The front of a hand remote gets a glassy, translucent red panel. It is there for looks, but a thumb may push it with 50 N and the remote may fall on it.

Put the origin on the seam between the two housing halves, with y pointing forward. The opening is 41.4 mm wide and 8.4 mm high, with 2.7 mm corners, half in each housing. The housing's front wall curves: its outside is at y 41.2 in the middle and about 40.4 at x ±20, and it is 1.9 mm thick. Inside, two upright ribs about 1.3 mm thick end near y 36.3, at x ±20.2.

The panel is laid in one half before the other closes over it, and must not come out forwards. Make 200,000 a year.

Red translucence and knocks together point to polycarbonate, moulded along y. The body is 41 × 8 mm at its back and narrows forwards with its draft, so it has about 0.3 mm all round in the opening. Its face bows gently, at 146 mm radius, and stands about 2 mm proud of the housing in the middle, with 0.8 mm rounded edges.

It is hollow with 1.2 mm walls, for even colour and no sink marks. A flange 1.5 mm wide runs round the back, too large to pass the opening, so closing the housings traps it.

A push goes back through the side walls into the two ribs. As a beam over 40.4 mm, 50 N in the middle gives 505 N·mm. The hollow section, 6.6 mm deep, then sees about 14 MPa, well under polycarbonate's yield of around 60 MPa. The sides have 1.5° of draft.

CAD program (FreeCAD, mm):

```python
"""Front window. A hollow red lens; its flange is trapped behind the seam."""

import math

import FreeCAD as App
import Part
from FreeCAD import Vector

LENS_W, LENS_FRONT, LENS_ARC = 41, 43.1, 146
LENS_H, LENS_BACK, LENS_WALL, LENS_FLANGE = 8, 36.5, 1.2, 1.5


def rounded_rectangle(width, height, radius, y):
    x, z = width / 2, height / 2
    a, b = x - radius, z - radius
    up = Vector(0, 0, 1)
    wire = Part.Wire([
        Part.makeLine(Vector(-a, -z, 0), Vector(a, -z, 0)),
        Part.makeCircle(radius, Vector(a, -b, 0), up, 270, 360),
        Part.makeLine(Vector(x, -b, 0), Vector(x, b, 0)),
        Part.makeCircle(radius, Vector(a, b, 0), up, 0, 90),
        Part.makeLine(Vector(a, z, 0), Vector(-a, z, 0)),
        Part.makeCircle(radius, Vector(-a, b, 0), up, 90, 180),
        Part.makeLine(Vector(-x, b, 0), Vector(-x, -b, 0)),
        Part.makeCircle(radius, Vector(-a, -b, 0), up, 180, 270),
    ])
    wire.Placement = App.Placement(Vector(0, y, 0), App.Rotation(Vector(1, 0, 0), 90))
    return wire


def lens_form(inset):
    length = LENS_FRONT + 1 - LENS_BACK
    sections = []
    for y, d in (
        (LENS_BACK, inset),
        (LENS_BACK + length, inset + length * math.tan(math.radians(1.5))),
    ):
        sections.append(rounded_rectangle(LENS_W - 2 * d, LENS_H - 2 * d, 2.5 - d, y))
    form = Part.makeLoft(sections, True, True)
    arc = Part.makeCylinder(
        LENS_ARC - inset, 2 * LENS_H, Vector(0, LENS_FRONT - LENS_ARC, -LENS_H)
    )
    return form.common(arc)


window = lens_form(0)
front = max(window.Faces, key=lambda f: f.CenterOfMass.y)
window = window.makeFillet(0.8, front.Edges)

flange = Part.Face(
    rounded_rectangle(LENS_W + 2 * LENS_FLANGE, LENS_H + 2 * LENS_FLANGE, 2, LENS_BACK)
).extrude(Vector(0, LENS_WALL, 0))
window = window.fuse(flange).removeSplitter()
window = window.cut(lens_form(LENS_WALL))

result = window
Part.show(result)
```
